When a robot's base joint runs away, a lever swings against a crushable buffer, and this post stands behind that buffer. The buffer is a Ø40 cup in a Ø54 sleeve; one M8 screw holds it, with its centre 29 mm above the post's foot. It pushes with up to 175 kN, level and square to the post's face. The lever's body is 52 mm high and sweeps in close beside the buffer.

The post is fixed from above to a machined iron face, into 30 mm of thread depth. Two posts go on each robot, 800 a year, and they must survive the crash that uses up the buffer.

The load tips the post by 175 kN x 29 mm, about 5 kN m, so it is a solid block: 64 x 60 x 92 mm, sawn from 70 mm square bar of 42CrMo4, bought quenched and tempered. The foot, the four sides, holes, spot faces, one relief and the rounded edges are machined.

Two M16 x 120 screws run down through it. They stand 24 mm in front of the edge that it would tip over. At yield, about 173 kN each, they could hold 2 x 173 x 0.024 = 8.3 kN m. A 12 mm dowel in the foot shares the shear with them.

Mild steel is too soft for that under the screws' heads. Each head bears on 212 mm², where mild steel takes about 490 MPa. In it the heads sink in from 104 kN, and hold only 2 x 104 x 0.024 = 5.0 kN m, just short of the load's 5.1. Tightening these 12.9 screws fully, to about 130 kN, already passes that. So the post is of 42CrMo4, quenched and tempered. That takes about 850 MPa, and a head at yield brings 816.

The side towards the lever is milled back 22 mm up to a height of 59 mm. That makes room for the Ø54 sleeve and the 52 mm lever, and leaves a depth of 38 mm behind the buffer, though the screw holes pass about 5 mm behind its seat. The harder steel helps there too. The cup's M8 thread lies between the two screw holes. Paint keeps off rust.

The part in CadQuery (millimetres):

```python
"""Stop post."""

import math
import cadquery as cq

DRILL_POINT = 140

POST_SIZE = (64, 60, 92)  # of 42CrMo4, quenched and tempered; in mild steel the screws' heads sink in
STOP_CORNER = 4
OWN_POST_SCREWS = [(-17, -6), (17, -6)]
SCREW_CLEAR, SCREW_SINK = 17.5, 26  # M16: ISO 4762 cap screws, ISO 273 medium holes
POST_DOWEL = (0, -12)
DOWEL_D, DOWEL_LENGTH = 12, 32
BUFFER_Z = 29
BUFFER_SUNK = 22
BUFFER_SEAT = POST_SIZE[1] / 2 - BUFFER_SUNK
ROOM_TOP = 2 * BUFFER_Z + 1
CUP_D, CUP_CORE, CUP_PITCH = 8, 6.8, 1.25
CUP_DEPTH = 14

point = 1 / math.tan(math.radians(DRILL_POINT / 2))

# post with the screw holes and their spot faces
piece = (
    cq.Workplane("XY")
    .box(*POST_SIZE, centered=(True, True, False))
    .edges("|Z")
    .fillet(STOP_CORNER)
    .faces(">Z")
    .workplane(origin=(0, 0, POST_SIZE[2]))
    .pushPoints(OWN_POST_SCREWS)
    .cboreHole(SCREW_CLEAR, SCREW_SINK, 2)
)

# dowel hole, reamed from below
r = DOWEL_D / 2
depth = DOWEL_LENGTH / 2 + 1
dowel_hole = (
    cq.Workplane("XZ", origin=(*POST_DOWEL, 0))
    .polyline([
        (0, 0),
        (r, 0),
        (r, depth),
        (r - 0.15, depth),
        (r - 0.15, depth + 1),
        (0, depth + 1 + point * r),
    ])
    .close()
    .revolve(360, (0, 0), (0, 1))
)

# room for the buffer and the lever
room = (
    cq.Workplane("XY", origin=(0, BUFFER_SEAT, 0))
    .box(POST_SIZE[0] + 24, BUFFER_SUNK, ROOM_TOP, centered=(True, False, False))
)

# cup thread
drilled = CUP_DEPTH + 2 * CUP_PITCH
cup_thread = (
    cq.Workplane("XY", origin=(0, BUFFER_SEAT, BUFFER_Z))
    .polyline([
        (0, 0),
        (CUP_D / 2, 0),
        (CUP_D / 2, -CUP_DEPTH),
        (CUP_CORE / 2, -CUP_DEPTH),
        (CUP_CORE / 2, -drilled),
        (0, -drilled - point * CUP_CORE / 2),
    ])
    .close()
    .revolve(360, (0, 0), (0, 1))
)

result = piece.cut(dowel_hole).cut(room).cut(cup_thread)
```
